At the bottom of a pump's stator stack lie three plates, each made of two loose halves. They are 104 mm across and together 21.9 mm high. They stand on the base, on a raised land also 104 mm across and 2 mm high. I need one piece that keeps the halves together, centres them on that land, and carries the first bladed stator.

From the top of the plates, that stator's underside lies at 3.1. It is 0.3 mm sheet with tabs between radius 50.1 and 51.8. The next ring's skirt, 104.1 mm in bore, comes down round it to 1.2 below the sheet. The housing outside has a 107 mm bore. Inside, rotor blades turn at radius 49.5. A spring presses the whole stack down with 700 N, and this force must pass through the plates. Vacuum; 3,000 a year.

One ring can do all three jobs if it has a long skirt. It is turned from 6061-T6 tube, because its faces must be parallel and its diameters true to each other.

The skirt hangs 23.4 mm below the seat: 21.9 mm over the plates and 1.5 mm over the base's land. It ends 0.5 mm above the step there, so the spring's force goes through the plates and not down the skirt. Its bore is 104.1 mm, 0.05 mm clear all round, and its wall is 1.4 mm. The outside, 106.96 mm, just slides into the housing.

Above the seat the ring is 3.1 mm high with a 100.2 mm bore, 0.6 mm outside the blade tips. Its top is stepped down to 104 mm over 1.5 mm, which leaves room for the next skirt. On the seat 700 N makes 1.1 MPa.

The model, in OpenSCAD:

```openscad
// Foot spacer. Its long skirt holds the drag stators' halves together and centres the stack on the base.

$fn = 360;

BORE_R = 53.5;
THROAT_R = 50.1;
SPIGOT_R = BORE_R - 0.02;
DRAG_STAGES = 3;
DRAG_H = 7.3;
FOOT_SPACER = 3.1;
SPACER_EDGE = 0.3;
// each spacer's skirt goes round a stator and over the land under it
NEST_R = 52;
NEST_H = 1.5;
SKIRT_R = 52.05;

module spacer(height, skirt, r) {
    step = height - NEST_H;
    rotate_extrude()
        polygon([
            // The outside from the top down
            [NEST_R, height],
            [NEST_R, step],
            [r - SPACER_EDGE, step],
            [r, step - SPACER_EDGE],
            [r, -skirt],
            // The inside from the skirt up
            [SKIRT_R + SPACER_EDGE, -skirt],
            [SKIRT_R, SPACER_EDGE - skirt],
            [SKIRT_R, 0],
            [THROAT_R, 0],
            [THROAT_R, height]
        ]);
}

spacer(FOOT_SPACER, DRAG_STAGES * DRAG_H + NEST_H, SPIGOT_R);
```
